The free-running end of a simulator's cabin turns in a bearing cartridge, held in a welded block of two upright plates on a foot. This is the outer plate.

Datum: the bearing's axis; x across, y up.

- Foot plate: its top is at y = −96.6.
- Side ribs: their inner faces are 294 mm apart, and they're welded to both uprights.
- Cartridge: 114 mm barrel through both uprights. Its flange and a cap, both 152 mm across, lie on this plate's outer face under six M10 screws on a 136 mm circle. The screws reach 11 mm into the plate.
- The bores of both uprights must line up after welding.
- Load: 4.2 kN at the bearing in any direction, about a third of it here.
- 12 a year.

The load is small: 1.4 kN on a 114 mm bore is about 1 MPa. Threads and alignment shape this plate instead. At 12.7 mm thick it takes the 11 mm of M10 thread, and it's ordinary S355 for the laser.

The outline is a rectangle as wide as the ribs' spacing, so they weld against its edges, and it stops 29 mm above the axis. A disc of 80 mm radius rises out of it round the bearing. That backs the 152 mm flange with 4 mm to spare and leaves at least 7 mm of steel outside each screw.

The laser cuts the bore 4 mm small. Once the block is welded, both uprights are bored at one clamping to 114.06 mm, so the cartridge slides in straight. A small lead-in on the outer side guides it.

CAD program (build123d, mm):

```python
"""Idle cheek."""

import math
from build123d import *

PLATE_13 = 12.7
LEAD_IN = 0.5
AXIS_Z = 1763
YOKE_TOP = 1641
BLOCK_W, BLOCK_TOP, BLOCK_FOOT = 294, 29, YOKE_TOP + 2 * PLATE_13 - AXIS_Z
CAP_D = 152
CAP_CIRCLE = 136
CARTRIDGE_D = 114
CHEEK_BORE = CARTRIDGE_D + 0.06
TOP = (Align.CENTER, Align.CENTER, Align.MAX)


def at_angle(r, angle, at=(0, 0)):
    return at[0] + r * math.cos(math.radians(angle)), at[1] + r * math.sin(math.radians(angle))


def circle_of(d, count, start=0):
    return [at_angle(d / 2, start + 360 * k / count) for k in range(count)]


def grid(dx, dy, at=(0, 0)):
    return [(at[0] + a * dx / 2, at[1] + b * dy / 2) for a, b in ((1, 1), (-1, 1), (-1, -1), (1, -1))]


def drill(places, d, depth=None, frame=Location()):
    """Holes in the piece at hand, depth to either side of each place; frame is where that piece stands."""
    with Locations(*[frame.inverse() * place if isinstance(place, Location) else Pos(*place) for place in places]):
        Cylinder(d / 2, 2 * (depth or 60), mode=Mode.SUBTRACT)


def bore(places, d, depth=None):
    """Holes for a fit, each with a lead-in at its place."""
    drill(places, d, depth)
    with Locations(*places):
        Cone(d / 2, d / 2 + LEAD_IN, LEAD_IN, align=TOP, mode=Mode.SUBTRACT)


cap_screws = circle_of(CAP_CIRCLE, 6, 30)


def block_cheek(mouth):
    with BuildPart() as part:
        with BuildSketch():
            Polygon(*grid(BLOCK_W, BLOCK_TOP - BLOCK_FOOT, (0, (BLOCK_TOP + BLOCK_FOOT) / 2)), align=None)
            Circle(CAP_D / 2 + 4)
        extrude(amount=PLATE_13)
        bore(mouth, CHEEK_BORE)
    return part.part


with BuildPart() as part:
    add(block_cheek([Pos(0, 0, PLATE_13)]))
    drill(cap_screws, 10)

result = part.part
```
